This piece joins a driven wheel to its axle on a small robot for damp pipes. Measure everything inward from the wheel's inner face, along the axle.

The wheel is 4 mm thick and fixed by three M2 × 7 screws on a 7.5 mm circle, one of them opposite the axle's flat. The axle is Ø3 with a flat 0.5 deep over its first 5.1 mm. It ends level with the wheel's face and has a Ø1 cross hole at 3.8 mm, square to the flat. The body's wall begins at 5.5 mm, and the hub runs against it to hold the axle endwise.

The motor can put 0.05 N m through one wheel, and a knock of 10 N can land on the tread. We need 80 a year.

The hub has to pass 0.05 N m from a flatted axle to three small screws inside 5.5 mm of length. I print it in PA12, which lets the wheel screws form their threads in 1.7 mm holes.

The total length is 5.4 mm, which leaves 0.1 mm of play at the wall. Of that, 3 mm is flange and 2.4 mm a neck of Ø5.2. The 7 mm screws get 3 mm of thread, 1.5 diameters. That is short, but each carries only 0.05 / (3 × 0.00375) = 4.4 N from the drive. The 10 N knock is still to be tested on them. The flange is a Ø7.3 disc with three lobes round the screws.

The D-shaped bore is 0.07 mm under the axle for a press fit, with a lead-in at the neck. Printed bores scatter by more than that, so a Ø1 hole through the neck lines up with the axle's and takes a spring pin, which holds even a loose hub.

The part in CadQuery (millimetres):

```python
"""Hub. The face toward the wheel lies on z = 0."""

from math import cos, hypot, radians, sin
import cadquery as cq

M2_PILOT = 1.7
LEAD_IN = 0.3
WHEEL_PCD = 7.5
HUB_FLANGE = 3
HUB_NECK, HUB_BOSS_D, HUB_LOBE_D, HUB_WAIST_D = 2.4, 5.2, 4, 7.3
HUB_L = HUB_FLANGE + HUB_NECK
HUB_PIN = 3.8
HUB_PIN_D = 1
AXLE_D = 3
FLAT_DEPTH = 0.5
PRESS = 0.07


def polar(r, angle):
    return r * cos(radians(angle)), r * sin(radians(angle))


def d_section(d):
    """A shaft's section, with its flat toward +x."""
    return cq.Sketch().circle(d / 2).push([(d - FLAT_DEPTH, 0)]).rect(d, d, mode="s").reset()


def wheel_screws():
    """Three places on the wheel's bolt circle; one lies opposite the axle's flat."""
    return [polar(WHEEL_PCD / 2, 60 + 120 * k) for k in range(3)]


def in_waist_corner(edge):
    c = edge.Center()
    return abs(hypot(c.x, c.y) - HUB_WAIST_D / 2) < 0.01 and abs(c.y) > 0.01


flange = (
    cq.Workplane("XY")
    .circle(HUB_WAIST_D / 2)
    .extrude(-HUB_FLANGE)
    .pushPoints(wheel_screws())
    .circle(HUB_LOBE_D / 2)
    .extrude(-HUB_FLANGE)
    .edges("|Z")
    .filter(in_waist_corner)
    .fillet(1)
)

boss = cq.Workplane("XY").circle(HUB_BOSS_D / 2).extrude(-HUB_L)
bore = cq.Workplane("XY").placeSketch(d_section(AXLE_D - PRESS)).extrude(-HUB_L)
lead_in = cq.Workplane(
    obj=cq.Solid.makeCone(AXLE_D / 2 + LEAD_IN, 0, AXLE_D / 2 + LEAD_IN, pnt=cq.Vector(0, 0, -HUB_L))
)
pin = cq.Workplane("YZ").center(0, -HUB_PIN).circle(HUB_PIN_D / 2).extrude(HUB_BOSS_D, both=True)
pilots = cq.Workplane("XY").pushPoints(wheel_screws()).circle(M2_PILOT / 2).extrude(-HUB_FLANGE)

hub = flange.union(boss).cut(bore).cut(lead_in).cut(pin).cut(pilots)

result = hub
```
